This shaft carries a 1 kW servo motor's rotor and is also its output. Positions run rearward from the mounting face. The output end starts at -57 mm: 22 h6, with a closed keyway for a 6 x 6 x 40 key 3 mm from the end, and an M6 thread. A 25 mm seal runs from -4.5 to 2.5 mm, in a flange whose nose ends at -5 mm. A 25 mm bearing sits from 6.5 to 21.5 mm; a 20 mm one from 106 to 120 mm, held by a 1.2 mm circlip. The rotor core and its two end rings, 28 mm in bore, fill 31 to 85 mm and go on from behind; a 3.95 mm tongue in the core, reaching in to a 13.1 mm radius, lines up with the key. The shaft then passes through a 14 mm hole in the rear shield, from 126 to 130.3 mm. An 8 mm encoder bore needs a stub from 130.3 mm, at least 15 mm long, set at a fixed angle to the key. Its two set screws sit at 143.5 mm, the first a quarter turn anticlockwise from the key, seen from behind. Loads are 10 N m, 450 N along, and 900 N across at -34 mm. Make 20,000 a year.

Bending is worst at the front bearing: 900 N x 48 mm over 1,534 mm³ gives 28 MPa. Plain C45 carries that easily, so the shaft is turned from bar, and the journals and seal land are ground. But such bar has only about 200 HB, and the seal's lip would wear a groove in it, so the land, from -5.5 to 5.5 mm, is induction-hardened to at least 45 HRC before it is ground.

Diameters step down from a 32 mm collar toward both ends, so each part slides on from its own side. The collar stops the front bearing on one face and the rotor's front ring on the other. Behind it a 28.08 mm knurl grips the core. The tongue's way, 4 mm wide, runs on past the knurl so that the core can enter from behind. At the rear bearing a 26 mm shoulder and the circlip groove hold the inner ring both ways.

The encoder stub is 15.7 mm long, with a flat 3.5 mm from the axis. Keyway, tongue way and flat are milled in one set-up, which fixes the encoder's angle. A 24.5 mm shoulder, 6.5 mm ahead of the face, stops a pulley there.

The model, in CadQuery:

```python
"""Shaft."""

from math import radians, tan
import cadquery as cq

LEAD_IN = 0.5
PITCH = {3: 0.5, 4: 0.7, 5: 0.8, 6: 1.0}
FLANGE_T = 14
PILOT_H = 5
HOUSING_L = 100
SHIELD_AT, SHIELD_T = FLANGE_T + HOUSING_L, 12
SEAT_H = 2.5
CENTRING_H = 1.8
COVER_AT = SHIELD_AT + SHIELD_T
SHEET, SHEETS, STACK_AT = 0.5, 96, 34
STACK = SHEET * SHEETS
STACK_END = STACK_AT + STACK
TONGUE_WAY_W = 4
TONGUE_WAY_FLOOR = 12.8
RING_T = 3
FRONT_BEARING, FRONT_BEARING_AT = (25, 52, 15, 33.6), 6.5  # 6205
REAR_BEARING, REAR_BEARING_AT = (20, 47, 14, 28.6), 106  # 6204
REAR_BEARING_END = REAR_BEARING_AT + REAR_BEARING[2]
SHAFT_D, SHAFT_OUT, END_THREAD_H, END_DRILL_H, END_SINK_D = 21.995, 57, 20, 24, 7.5
HUB_STOP_D, HUB_STOP_AT = 24.5, -PILOT_H - 1.5  # a pulley or coupling seats here, clear of the flange's nose
KEY_L = 40
KEY_FROM = 3
KEYWAY_W = 5.98
KEYWAY_H = 3.5
# The seal land is induction-hardened to at least 45 HRC, then ground
SEAL_LAND_D, FRONT_SEAT_D, COLLAR_D, KNURL_D, REAR_SHOULDER_D, REAR_SEAT_D = 24.96, 25.01, 32, 28.08, 26, 20.01
NECK_D, NECK_AT, STUB_D, STUB_END = 12, 124, 7.99, 146
CLIP_GROOVE_D = 19
CLIP_GROOVE_W = 1.3
UNDERCUT_W, UNDERCUT_H, CENTRE_D = 2, 0.25, 3
COLLAR_AT, COLLAR_END, KNURL_END = FRONT_BEARING_AT + FRONT_BEARING[2], STACK_AT - RING_T, STACK_END + RING_T + 1
KEY_AT, KEYWAY_FLOOR = KEY_FROM + KEY_L / 2 - SHAFT_OUT, round(SHAFT_D) / 2 - KEYWAY_H
KEYWAY = cq.Plane(origin=(0, KEYWAY_FLOOR, KEY_AT), xDir=(0, 0, 1), normal=(0, 1, 0))
TONGUE_WAY_FROM, TONGUE_WAY_TO = STACK_AT - TONGUE_WAY_W / 2, KNURL_END + 6
FLAT_X, FLAT_R = -3.5, 1.5  # on the stub, for the encoder's first set screw
ENCODER_AT = COVER_AT + SEAT_H
STUB_AT = ENCODER_AT + CENTRING_H
FLAT_AT = ENCODER_AT + 7


def lean(height, draft):
    """The depth of a cone whose radius is height and whose side slopes at the angle draft from its flat face."""
    return height * tan(radians(draft))


def round_feature(points):
    """A round feature, through corners (radius, z)."""
    return cq.Workplane("XZ").polyline(points).close().revolve(360, (0, 0, 0), (0, 1, 0))


def tapped_hole(size, tapped, drilled):
    """A blind metric thread that goes down from z = 0, with the rest of its core hole."""
    core = (size - PITCH[size]) / 2
    return round_feature([(0, 0), (size / 2, 0), (size / 2, -tapped), (core, -tapped), (core, -drilled), (0, -drilled - lean(core, 20))])


def shaft_front():
    """Corners (diameter, z) of the shaft, from the output end to the collar."""
    undercut = FRONT_SEAT_D - 2 * UNDERCUT_H
    return [(SHAFT_D - 2, -SHAFT_OUT), (SHAFT_D, 1 - SHAFT_OUT), (SHAFT_D, HUB_STOP_AT), (HUB_STOP_D, HUB_STOP_AT), (SEAL_LAND_D, HUB_STOP_AT + 1),
            (SEAL_LAND_D, FRONT_BEARING_AT - 1), (FRONT_SEAT_D, FRONT_BEARING_AT), (FRONT_SEAT_D, COLLAR_AT - UNDERCUT_W), (undercut, COLLAR_AT - UNDERCUT_W),
            (undercut, COLLAR_AT), (COLLAR_D - 1, COLLAR_AT), (COLLAR_D, COLLAR_AT + LEAD_IN), (COLLAR_D, COLLAR_END)]


def shaft_rear():
    """Corners (diameter, z) of the shaft, from the collar to the encoder stub."""
    undercut, clip = REAR_SEAT_D - 2 * UNDERCUT_H, REAR_BEARING_END + CLIP_GROOVE_W
    return [(KNURL_D, COLLAR_END), (KNURL_D, KNURL_END), (REAR_SHOULDER_D, KNURL_END + 3), (REAR_SHOULDER_D, REAR_BEARING_AT), (undercut, REAR_BEARING_AT),
            (undercut, REAR_BEARING_AT + UNDERCUT_W), (REAR_SEAT_D, REAR_BEARING_AT + UNDERCUT_W), (REAR_SEAT_D, REAR_BEARING_END), (CLIP_GROOVE_D, REAR_BEARING_END),
            (CLIP_GROOVE_D, clip), (REAR_SEAT_D, clip), (REAR_SEAT_D, NECK_AT - LEAD_IN), (REAR_SEAT_D - 1, NECK_AT), (NECK_D, NECK_AT), (NECK_D, STUB_AT),
            (STUB_D, STUB_AT), (STUB_D, STUB_END - LEAD_IN), (STUB_D - 1, STUB_END)]


shaft = round_feature([(0, -SHAFT_OUT), *[(d / 2, z) for d, z in shaft_front() + shaft_rear()], (0, STUB_END)])
shaft = shaft.cut(tapped_hole(6, END_THREAD_H, END_DRILL_H).rotate((0, 0, 0), (1, 0, 0), 180).translate((0, 0, -SHAFT_OUT)))

# Centres of 60 degrees at both ends
shaft = shaft.cut(round_feature([(0, -SHAFT_OUT), (END_SINK_D / 2, -SHAFT_OUT), (0, lean(END_SINK_D / 2, 60) - SHAFT_OUT)]))
shaft = shaft.cut(round_feature([(0, STUB_END), (CENTRE_D / 2, STUB_END), (0, STUB_END - lean(CENTRE_D / 2, 60))]))

shaft = shaft.cut(cq.Workplane(KEYWAY).slot2D(KEY_L, KEYWAY_W).extrude(KEYWAY_H + 1))

# The way for the rotor's tongue, in line with the key, and the flat on the stub
tongue_way = (
    cq.Workplane(cq.Plane((0, TONGUE_WAY_FLOOR, (TONGUE_WAY_FROM + TONGUE_WAY_TO) / 2), KEYWAY.xDir, KEYWAY.zDir))
    .slot2D(TONGUE_WAY_TO - TONGUE_WAY_FROM, TONGUE_WAY_W)
    .extrude(KEYWAY_H)
)
flat = (
    cq.Workplane(cq.Plane((FLAT_X - FLAT_R, 0, (FLAT_AT + STUB_END) / 2), KEYWAY.xDir, KEYWAY.zDir))
    .slot2D(STUB_END - FLAT_AT + 2 * FLAT_R, 2 * FLAT_R)
    .extrude(STUB_D / 2, both=True)
)
shaft = shaft.cut(tongue_way).cut(flat)

result = shaft
```
